- Back wall of a belt housing: clamps a bearing block to the module's body and carries the motor's sliding plate.
- Datum: screw axis, y up, z outward from the bearing block's face; mm.
- Screws into the block: M3 at x ±20, y 10. Through it: M3 at x ±21, y −5; M4 at x ±6, y −22.25.
- Bearing retainer, 31 x 29 x 4, centred on the axis, must stay free.
- Motor axis y −57; it moves up 2 and down 1 to set the belt. A pulley flange of 26 passes through from behind.
- Motor plate: full width, front face at z 3, top edge 20 above the motor axis; M3 threads at ±18.3, ±7 from that axis.
- Belt cover in front: 49.5 x 104.5, 2 mm wall, top edge y 25; M3 at x ±20.5, y 20.75 and −75.25.
- Load: 0.77 kg motor, about 60 N of belt pull.
- 1,500 a year.

I mill this from 6061-T6 flat bar, 7.5 mm thick, in two set-ups and anodise it. Its outline is that of the cover.

The thickness comes from the screw heads. Those at x ±21 lie partly under the cover's wall, so they must sink. The M3 heads go 3.5 mm deep, the M4 heads 4.2 mm. That leaves 4 and 3.3 mm under the heads.

A 32 x 30 window clears the retainer by 0.5 mm all round. The motor's opening is a slot 27 wide and 29 high, so the 26 mm pulley flange passes and the shaft can rise 2 mm.

From y −35 down, the back is rebated 3 mm for the motor plate, which leaves a 2 mm gap above it for slackening the belt. Four slots, 3.4 wide with 3 mm of travel, take the clamping screws; 3.5 mm of metal stays between them and the shaft opening. The lower cover threads run through the remaining 4.5 mm.

The part in OpenSCAD (millimetres):

```openscad
// Belt plate.

$fn = 96;
eps = 0.01;

AXIS = 27;  // height of the ball screw
CENTRES = 57;  // from the screw down to the motor
RAIL_SCREW_X = 6;
RAIL_SCREW_H = 4.75;
TIE_X = 21;
TIE_H = 22;
RETAINER_W = 31;
RETAINER_H = 29;
RETAINER_R = 4;
CASE_W = 49.5;
CASE_L = 104.5;
CASE_TOP = 25;
CASE_R = 2;
PLATE_T = 7.5;
CASE_MID = CASE_TOP - CASE_L / 2;
REBATE = 3;  // the motor plate slides in a rebate to tension the belt
REBATE_TOP = 22;
TAKE_UP = 2;
WINDOW_PLAY = 0.5;
SHAFT_WINDOW = 27;
PLATE_SINK = 3.5;
SLIDE_X = 18.3;
SLIDE_H = 7;
PLATE_SCREW_X = 20;
PLATE_SCREW_H = 10;
RAIL_SINK = 4.2;
LID_SCREW_X = 20.5;
LID_SCREW_Y = 48;
LID_TAP = 3;
CLEAR_3 = 3.4;
CLEAR_4 = 4.5;
SINK_D_3 = 5.8;  // counterbores
SINK_D_4 = 7.5;

SLIDE_TRAVEL = 1.5 * TAKE_UP;

function both(v) = [-v, v];

PLATE_SPOTS = [for (x = both(PLATE_SCREW_X)) [x, PLATE_SCREW_H]];
TIE_SPOTS = [for (x = both(TIE_X)) [x, TIE_H - AXIS]];
RAIL_SPOTS = [for (x = both(RAIL_SCREW_X)) [x, RAIL_SCREW_H - AXIS]];

// A rounded rectangle about the origin.
module oblong(w, h, r) {
    offset(r = r) square([w - 2 * r, h - 2 * r], center = true);
}

// An upright slot; travel is the distance between the centres of its ends.
module slot(travel, d) {
    hull()
        for (y = both(travel / 2))
            translate([0, y]) circle(d = d);
}

// A through hole, counterbored from the top of the plate.
module counterbore_hole(d, sink_d, sink) {
    translate([0, 0, -eps]) cylinder(d = d, h = PLATE_T + 2 * eps);
    translate([0, 0, PLATE_T - sink]) cylinder(d = sink_d, h = sink + eps);
}

module profile() {
    difference() {
        translate([0, CASE_MID]) oblong(CASE_W, CASE_L, CASE_R);
        oblong(RETAINER_W + 2 * WINDOW_PLAY, RETAINER_H + 2 * WINDOW_PLAY, RETAINER_R + WINDOW_PLAY);
        translate([0, TAKE_UP / 2 - CENTRES]) slot(TAKE_UP, SHAFT_WINDOW);
        for (x = both(SLIDE_X), h = both(SLIDE_H))
            translate([x, h - CENTRES + TAKE_UP / 4]) slot(SLIDE_TRAVEL, CLEAR_3);
    }
}

module plate() {
    difference() {
        linear_extrude(PLATE_T) profile();

        // rebate for the motor plate
        translate([-CASE_W / 2 - eps, REBATE_TOP - CENTRES - CASE_L, -eps])
            cube([CASE_W + 2 * eps, CASE_L, REBATE + eps]);

        for (spot = concat(PLATE_SPOTS, TIE_SPOTS))
            translate(spot) counterbore_hole(CLEAR_3, SINK_D_3, PLATE_SINK);
        for (spot = RAIL_SPOTS)
            translate(spot) counterbore_hole(CLEAR_4, SINK_D_4, RAIL_SINK);

        // tapped through for the lid screws
        for (x = both(LID_SCREW_X), y = both(LID_SCREW_Y))
            translate([x, CASE_MID + y, -eps]) cylinder(d = LID_TAP, h = PLATE_T + 2 * eps);
    }
}

plate();
```
